A spring-loaded bumper bar slides 13 mm on two plungers 244 mm apart, and each needs a guide on the cart's 4 mm floor pan, right behind the end panel. The plunger is 13.8 mm thick with a 9.8 mm tail, and its axis lies 10 mm above the pan. A 13.2 mm coil spring sits round the tail and must bear on the guide. A clip on the tail, 47 mm behind the panel, stops the bar outwards. The bar may be hit at one end only, so it must be able to skew 2 degrees.

An M8 x 1 limit switch looks down on the plunger 14 mm behind the panel, locked by a 13 mm nut. A caster turns nearby: swivel 68 mm to one side and 88 mm behind the panel, sweep radius 62.5. A foot on the bar presses one plunger down with 1,180 N, 21 mm ahead of the panel's back. No lubrication. 800 a year.

Dry sliding suggests acetal, and 800 a year with cross holes suits milling from bar. The block is 47 long, so its rear face is the stop for the clip.

The plunger's bore ends 4 mm short of that face. This wall carries the spring on one side and the clip on the other. Both bores are slots, 15 and 12 wide but only 14 and 10 high. Sideways play lets the bar skew about 2 degrees, while it stays level. Under the plunger lie 3 mm of acetal backed by the steel pan, which takes the foot's load. As the foot stands 21 mm ahead of the block, the plunger also levers: its tail lifts the rear wall, 45 mm behind the mouth, with 1,180 x 21 / 45 = 550 N, and the mouth bears 1,730 N. The tail is round and its slot's roof is flat for only 12 - 10 = 2 mm, so it bears on a narrow strip: even on all 4 x 2 mm it presses with 69 MPa, about acetal's yield point. Such a foot can leave a groove, 0.1 mm deep by the time it is 2 wide. The groove runs the way the tail slides, is shallow enough for the tail to leave it sideways, and lets the bar sink by only 0.1 x 21 / 45 = 0.05 mm, so the wall still guides. The rear screw holds the block down with 550 x 45 / 37 = 670 N, little for an M4.

Two M4 screws stand on ledges 21 high. Their heads reach 25, and the switch nut sits on a ridge at 26, so an open spanner swings over them. The screws are set diagonally, one on each side of the ridge. The rear corners are cut off by 4, which keeps about 6 mm from the caster's sweep.

CAD program (CadQuery, mm):

```python
"""Plunger guide. Origin: on the pan at the panel's back, y inward"""

import cadquery as cq

SKIRT_Z = 30
BAR_Z = 44
PLUNGER_D = 14
TAIL_D = 10
GUIDE_W, GUIDE_H, GUIDE_L, GUIDE_WALL, GUIDE_CORNER = 32, 26, 47, 4, 4
GUIDE_RIDGE, GUIDE_LEDGE = 15, 21  # the switch's nut sits on a ridge, so that a spanner passes over the screws on the ledges
PLUNGER_SLOT, TAIL_SLOT = 15, 12  # widths that let the bar swing 2 degrees when one end is hit
GUIDE_SCREWS = [(-11.5, 7), (11.5, 37)]
SWITCH_Y = 14
SWITCH_D = 8
PAN_T = 4
FLOOR_Z = SKIRT_Z + PAN_T
CLEAR = {3: 3.4, 4: 4.5, 5: 5.5, 6: 6.6, 8: 9}


def guide_outline():
    """Its inner corners are cut off, clear of a caster's sweep."""
    return (
        cq.Sketch()
        .push([(0, GUIDE_L / 2)])
        .rect(GUIDE_W, GUIDE_L)
        .reset()
        .vertices(">Y")
        .chamfer(GUIDE_CORNER)
        .reset()
    )


ridge = cq.Workplane("XY").box(GUIDE_RIDGE, GUIDE_L, GUIDE_H, centered=(True, False, False))
guide = cq.Workplane("XY").placeSketch(guide_outline()).extrude(GUIDE_LEDGE).union(ridge)

mouth = cq.Workplane("XZ", origin=(0, 0, BAR_Z - FLOOR_Z))
for width, height, depth in ((TAIL_SLOT, TAIL_D, GUIDE_L), (PLUNGER_SLOT, PLUNGER_D, GUIDE_L - GUIDE_WALL)):
    guide = guide.cut(mouth.slot2D(width, height).extrude(-depth))

guide = (
    guide.copyWorkplane(mouth)
    .pushPoints([(0, 0)])
    .cskHole(TAIL_D, PLUNGER_SLOT + 0.5, 90, depth=PLUNGER_D)
    .copyWorkplane(cq.Workplane("XY", origin=(0, 0, GUIDE_LEDGE)))
    .pushPoints(GUIDE_SCREWS)
    .hole(CLEAR[4])
    .copyWorkplane(cq.Workplane("XY", origin=(0, 0, GUIDE_H)))
    .pushPoints([(0, SWITCH_Y)])
    .hole(SWITCH_D, FLOOR_Z + GUIDE_H - BAR_Z)
)

result = guide
```
